A push rod carries the trigger's movement to the air valve of a spray gun. With the outer edge of the valve seat as datum, the trigger touches the rod 39.5 mm in front; on the way the rod runs through a gland with a 3.1 mm bore, whose outer face is 26.6 mm in front, and a rubber ring of 3 mm bore and 1.5 mm cord at 14.9 mm. A plastic valve head is fixed on its rear end, from 1.3 mm in front of the seat to 6 mm behind it. The rod moves 10 mm, hundreds of times a shift, against up to 41 N, in moist air and splashes of thinner; yearly need 30,000.

The rubber ring decides most of this: it wants a smooth, straight rod that never rusts. I use 303 stainless bar, ground to 3 mm, which runs in the 3.1 mm guides.

The rod is 43.5 mm long. Its front stands 12.9 mm out of the gland, so 2.9 mm is still showing after the full 10 mm stroke. Its rear reaches 4 mm past the seat, inside the valve head.

A groove 1.3 mm wide and 2.4 mm at the root lets the plastic lock on when it is moulded round the end. Opening and shutting both press the rod's end against the plastic behind it, so the groove only has to keep the two from parting. Both ends are chamfered, and the front one spares the rubber ring at assembly. At 41 N the groove carries 9 MPa.

The model, in CadQuery:

```python
"""Valve stem: z runs to the rear from its front end, and the outer edge of the valve seat is at z = 39.5."""

import cadquery as cq


def groove(d, root, z, width):
    return [(d, z), (root, z), (root, z + width), (d, z + width)]


GROOVE_W = 1.3
VALVE_Y = 73
VALVE_SEAT = 17
STEM_D = 3
STEM_Y = 50.5
STEM_L = VALVE_Y + VALVE_SEAT + 4 - STEM_Y
VALVE_STEM = [(STEM_D - 1, 0), (STEM_D, 0.5), *groove(STEM_D, 2.4, STEM_L - 3.3, GROOVE_W), (STEM_D, STEM_L - 0.5), (STEM_D - 1, STEM_L)]


def plug(corners):
    """A solid of revolution about z through corners (diameter, z), closed on its axis."""
    points = [(d / 2, z) for d, z in corners]
    return (
        cq.Workplane("XZ")
        .polyline([(0, points[0][1]), *points, (0, points[-1][1])])
        .close()
        .revolve(360, (0, 0), (0, 1))
    )


result = plug(VALVE_STEM)
```
